The rod carries a mini slide's thrust from the piston out to the yoke. Its ends are set: the piston's shoulder at x = 0, and the head of an end plug at x = 65.

The piston has a nose threaded M16 x 0.5, 6.5 mm long, and a 17 mm shoulder that your part must bear on; it should also overlap a rubber washer with a 17 mm hole there. The plug has the same thread, 5.8 mm long. With the slide home, an 8 mm ball screw stands inside as far as x = 55 and turns freely.

Outside, the rod runs in an 18.1 mm plastic bush and under a thin wiper lip, at up to 0.5 m/s and without pause. It is open to workshop air when extended. Load: 95 N, push or pull. Volume: 3,000 a year.

The screw needs a hollow rod, so it starts as precision tube in stainless 304, which stays clean in open air without plating.

Each end is faced and threaded M16 x 0.5, 7.5 mm deep, more than either mating nose needs. The tube is then ground centreless to 17.9 mm, which gives the bush 0.1 mm a side and the wiper a smooth surface. One plain diameter from end to end makes that grinding possible.

The 15 mm bore leaves 3.5 mm round the turning screw, and a wall of 1.45 mm. At the threads 0.95 mm remains: 95 N / 50 mm² = 1.9 MPa, so stiffness and thread depth set the wall, not strength.

The end face, 16 to 17.9 mm, bears on the piston's shoulder and overlaps the rubber washer by 0.45 mm.

The part in CadQuery (millimetres):

```python
"""Piston rod."""

import cadquery as cq

YOKE_T = 8
YOKE_FACE = 112
YOKE_X = YOKE_FACE - YOKE_T
ROD_RECESS_H = 1.5
BEARING_W = 6
BEARING_X = 2.5
SHIM_T = 0.1
BEARING_END = BEARING_X + 2 * BEARING_W + SHIM_T
RING_L = 2.5
COLLAR_END = BEARING_END + RING_L
STOP_T = 1
STOP_SEAT_L = 1.1
PISTON_X = COLLAR_END + STOP_T
PISTON_L = 19.5
NOSE_X = PISTON_L + STOP_SEAT_L
ROD_D = 17.9
ROD_BORE = 15
ROD_M, ROD_P, ROD_TAP, ROD_CORE = 16, 0.5, 7.5, 8.5
PLUG_HEAD_L = 1.2
SWIVEL_H = 2
SWIVEL_OUT = 0.6
SWIVEL_X = YOKE_X + ROD_RECESS_H - SWIVEL_H
ROD_X, ROD_END = PISTON_X + NOSE_X, SWIVEL_X + SWIVEL_H - SWIVEL_OUT
ROD_L = ROD_END - PLUG_HEAD_L - ROD_X


def half_section(points):
    """Half a round piece's section, from (x, diameter) corners, for revolving about x."""
    return cq.Workplane("XY").polyline([(x, d / 2) for x, d in points]).close()


rod = half_section([(0, ROD_M), (0, ROD_D), (ROD_L, ROD_D), (ROD_L, ROD_M), (ROD_L - ROD_TAP, ROD_M), (ROD_L - ROD_TAP, ROD_M - ROD_P), (ROD_L - ROD_CORE, ROD_M - ROD_P),
                    (ROD_L - ROD_CORE, ROD_BORE), (ROD_CORE, ROD_BORE), (ROD_CORE, ROD_M - ROD_P), (ROD_TAP, ROD_M - ROD_P), (ROD_TAP, ROD_M)]).revolve(360, (0, 0, 0), (1, 0, 0))

result = rod
```
